- Centres a robot's shoulder reducer on the underside of its inner arm while the two are screwed together.
- Arm: a flat milled face with a round recess, 116 mm H8, 4 mm deep.
- Reducer: a 116 mm pilot recess, 3.2 mm deep, in the face that meets the arm.
- Twelve screws outside the ring, on 132 mm, clamp the faces and carry the 270 N m of drive torque. The ring must not hold the faces apart.
- A face seal lies outside it at 121 mm, so the ring sits in grease.
- The middle 30 mm stays open for a screwdriver.
- It must stay in the arm when the reducer is taken off. 200 a year.

Two equal recesses face each other, so a loose ring can bridge them. A boss left standing on the arm would do the same, but then the whole underside would have to be milled down around it.

I turn the ring from 6061-T6 tube, 115.97 mm js8 outside (±0.027 mm), which leaves a nominal 0.03 mm of play in each recess. In the arm's H8 recess it can be from 0.003 to 0.111 mm. It is 6.5 mm high: 4 mm fill the arm's recess and 2.5 mm stand proud. The reducer's recess is 3.2 mm deep, so 0.7 mm stays free and the clamped faces meet first.

The wall is 5 mm, since the screws carry the torque and the ring only locates. That leaves a 106 mm bore. Chamfers of 0.5 mm lead it into both sides. It is bonded into the arm, and so stays there at service.

CAD program (OpenSCAD, mm):

```openscad
// Shoulder centring ring.

$fn = 360;

FIT = 0.03;  // play of a pilot, taken off the shaft
LEAD_IN = 0.5;
SHOULDER_PILOT = 116;

// the ring that centres a reducer on the inner arm
CENTRING_SEAT = 4;
CENTRING_PROUD = 2.5;
CENTRING_WALL = 5;

// A ring about z between two diameters and two heights, with all its edges chamfered.
module ring(bore, outer, z0, z1, edge) {
    r0 = bore / 2;
    r1 = outer / 2;
    rotate_extrude()
        polygon([
            [r0 + edge, z0], [r1 - edge, z0],
            [r1, z0 + edge], [r1, z1 - edge],
            [r1 - edge, z1], [r0 + edge, z1],
            [r0, z1 - edge], [r0, z0 + edge]
        ]);
}

// Drawn upside down. z = 0 is the inner arm's face: bonded into the arm below it, and in the reducer's pilot recess above.
ring(SHOULDER_PILOT - 2 * CENTRING_WALL, SHOULDER_PILOT - FIT, -CENTRING_SEAT, CENTRING_PROUD, LEAD_IN);
```
